A camera tilts in a yoke inside a clear dome, and this part is its driven pivot. Distances are from the outer face of the camera's cradle, outward along the tilt axis. The cradle's wall is 3 mm thick, with a Ø10 hole and two M3 threads 9.5 mm either side of it. A ball bearing 8 × 16 × 5 starts at 5 mm, level with the yoke's inner face, and its inner ring is Ø10.6 outside. A belt pulley with Ø8 bore fills 11.5 to 20.5 mm, with an M3 set screw at 16 mm. The dome's wall is at 25 mm. Peak torque is 0.14 N m, and the belt pulls with up to 30 N. The unit runs dry; ten are built a year.

Three neighbours sit on one axis, so the part is turned from one bar of 316. It needs no coat that would change the fit of the journal.

A Ø9.8 pilot centres it in the cradle, and a Ø26 flange takes the two screws. Only 5 mm separates cradle and yoke. A 2 mm flange with button heads of 1.65 mm leaves 1.35 mm free. Beyond the flange a Ø10.4 shoulder stops the bearing's inner ring without touching its shield.

The journal is Ø7.98, a sliding fit for bearing and pulley, and ends at 20 mm, 5 mm short of the dome. The belt's 30 N acts 8.5 mm outside the bearing's middle and gives only 5 MPa, so the bores set the diameter. A flat, 3.5 mm from the axis and 7 mm long, lies under the set screw, which then carries the torque without marking the round journal.

The part in build123d (millimetres):

```python
"""Drive trunnion."""

import math
from build123d import *

CLEAR = {2: 2.4, 2.5: 2.9, 3: 3.4, 4: 4.5, 5: 5.5, 10: 10.2}
TILT_BEARING = (8, 16, 5, 10.6)
TILT_JOURNAL = TILT_BEARING[0] - 0.02
CHEEK_X = 25
CRADLE_T = 3
CRADLE_X = 20
TRUNNION_PILOT, TRUNNION_FLANGE_T, TRUNNION_BOLT_R = 10, 2, 9.5
DRIVE_TRUNNION_L = 20
TRUNNION_FLAT = 3.5
TRUNNION_FLAT_L = 7
DOWN = (Align.CENTER, Align.CENTER, Align.MAX)


def polar(radius, angle):
    return radius * math.cos(math.radians(angle)), radius * math.sin(math.radians(angle))


def bolt_circle(radius, count, start=0, centre=(0, 0)):
    return [(centre[0] + x, centre[1] + y) for x, y in (polar(radius, start + 360 * k / count) for k in range(count))]


def on(z, points, turn=Location()):
    return [Pos(x, y, z) * turn for x, y in points]


TRUNNION_HOLES = bolt_circle(TRUNNION_BOLT_R, 2, 90)


def chamfered(profile):
    """A closed outline of (r, z) in which a third number chamfers that corner."""
    points = []
    for before, corner, after in zip(profile[-1:] + profile, profile, profile[1:] + profile):
        if len(corner) == 2:
            points.append(corner)
            continue
        for r, z, *_ in (before, after):
            share = corner[2] / math.hypot(r - corner[0], z - corner[1])
            points.append((corner[0] + share * (r - corner[0]), corner[1] + share * (z - corner[1])))
    return points


def half_section(profile):
    with BuildSketch(Plane.XZ) as section:
        Polygon(*chamfered(profile), align=None)
    return section.sketch


def holes(places, d, depth):
    """Holes that run down the z axis of each place."""
    with Locations(*places):
        Cylinder(d / 2, depth, align=DOWN, mode=Mode.SUBTRACT)


def trunnion_profile(length):
    shoulder = CHEEK_X - CRADLE_X
    return [(0, -CRADLE_T), (TRUNNION_PILOT / 2 - 0.1, -CRADLE_T, 0.3), (TRUNNION_PILOT / 2 - 0.1, 0), (13, 0, 0.3), (13, TRUNNION_FLANGE_T, 0.3), (5.2, TRUNNION_FLANGE_T),
            (5.2, shoulder), (TILT_JOURNAL / 2, shoulder), (TILT_JOURNAL / 2, length, 0.4), (0, length)]


def trunnion(length):
    with BuildPart() as pin:
        revolve(half_section(trunnion_profile(length)), Axis.Z)
        holes(on(TRUNNION_FLANGE_T, TRUNNION_HOLES), CLEAR[3], TRUNNION_FLANGE_T)
    return pin.part


with BuildPart() as pin:
    add(trunnion(DRIVE_TRUNNION_L))
    with Locations((TRUNNION_FLAT + 1, 0, DRIVE_TRUNNION_L)):
        Box(2, 8, TRUNNION_FLAT_L, align=DOWN, mode=Mode.SUBTRACT)

result = pin.part
```
